Under a sloping cleaning head lies a small shelf that supports it from below. Datum: the head's M4 screw, on the shelf's upper face; x back along the jet, y towards the arm that carries the shelf. The face slopes 38°, front end down.

- Head: rests on a flat 8.4 wide and 17 long, and must shift 3 mm each way along x.
- Arm: PVC; upright face at y = 17.5, with a step 2 deep and 6 high from x = −22 to 18, level with the shelf's upper face. Rigid, permanent joint.
- Wafer: level, 18.2 mm below the datum; keep at least 2 mm clear.
- Load: 50 N downward on the head, above y = 0.
- Water and dilute ammonia-peroxide spray; no metal.
- Quantity: 300 a year.

The shelf is milled from 6 mm PVC plate, which fills the arm's step, stands the spray and takes a hot-gas weld.

It hangs from one edge. With the load 17.5 mm from the arm, 50 × 17.5 / (40 × 6² / 6) = 3.6 MPa at the root, so the full 40 mm of joint is ample. The plate runs 2 mm into the step, which locates it for welding. A 4 mm bevel along the underside of that edge makes room for a weld there, besides one in the upper corner.

The front edge decides the clearance. Left square, its lower corner would lie 18.3 mm below the datum, against the wafer. A 5 mm bevel raises the lowest point to 15.2 mm, 3 mm clear.

A slot 4.5 mm wide with 6 mm between centres gives the head its shift.

CAD program (FreeCAD, mm):

```python
"""Cradle. The origin is the datum on the upper face; z runs down through the plate."""

import FreeCAD as App
import Part
from FreeCAD import Vector

SEAT = 17.5  # from the datum to the arm's face
MOUNT_CLEAR, MOUNT_TRAVEL = 4.5, 6  # slots along the jet set the gap to the wafer
SHEET = 6  # thickness of the plate
SEAT_FRONT = -22
SEAT_REAR = 18
TOE = 5  # the lower front edge is bevelled to clear the wafer
CRADLE_EDGE, CRADLE_REAR_CUT = -10, 5
REBATE, WELD_GROOVE = 2, 4  # the cradle is let into the arm and welded from both sides


def slot(length, width):
    """Face of a slot along x, centred on the origin, length between the arc centres."""
    x, r = length / 2, width / 2
    return Part.Face(Part.Wire([
        Part.LineSegment(Vector(-x, -r, 0), Vector(x, -r, 0)).toShape(),
        Part.Arc(Vector(x, -r, 0), Vector(x + r, 0, 0), Vector(x, r, 0)).toShape(),
        Part.LineSegment(Vector(x, r, 0), Vector(-x, r, 0)).toShape(),
        Part.Arc(Vector(-x, r, 0), Vector(-x - r, 0, 0), Vector(-x, -r, 0)).toShape(),
    ]))


MOUNT_SLOT = slot(MOUNT_TRAVEL, MOUNT_CLEAR)
groove = WELD_GROOVE

top = SEAT + REBATE
outline = Part.makePolygon([
    Vector(SEAT_FRONT, CRADLE_EDGE, 0),
    Vector(SEAT_REAR - CRADLE_REAR_CUT, CRADLE_EDGE, 0),
    Vector(SEAT_REAR, CRADLE_EDGE + CRADLE_REAR_CUT, 0),
    Vector(SEAT_REAR, top, 0),
    Vector(SEAT_FRONT, top, 0),
    Vector(SEAT_FRONT, CRADLE_EDGE, 0),
])
cradle = Part.Face(outline).extrude(Vector(0, 0, SHEET))

toe_edges = [
    e for e in cradle.Edges
    if abs(e.CenterOfMass.x - SEAT_FRONT) < 1e-6 and abs(e.CenterOfMass.z - SHEET) < 1e-6
]
cradle = cradle.makeChamfer(TOE, toe_edges)

if groove:
    wedge = Part.makePolygon([
        Vector(SEAT_FRONT - 1, top - groove - 1, SHEET + 1),
        Vector(SEAT_FRONT - 1, top + 1, SHEET + 1),
        Vector(SEAT_FRONT - 1, top + 1, SHEET - groove - 1),
        Vector(SEAT_FRONT - 1, top - groove - 1, SHEET + 1),
    ])
    cradle = cradle.cut(Part.Face(wedge).extrude(Vector(SEAT_REAR - SEAT_FRONT + 2, 0, 0)))

cradle = cradle.cut(MOUNT_SLOT.extrude(Vector(0, 0, SHEET)))

result = cradle.removeSplitter()
Part.show(result)
```
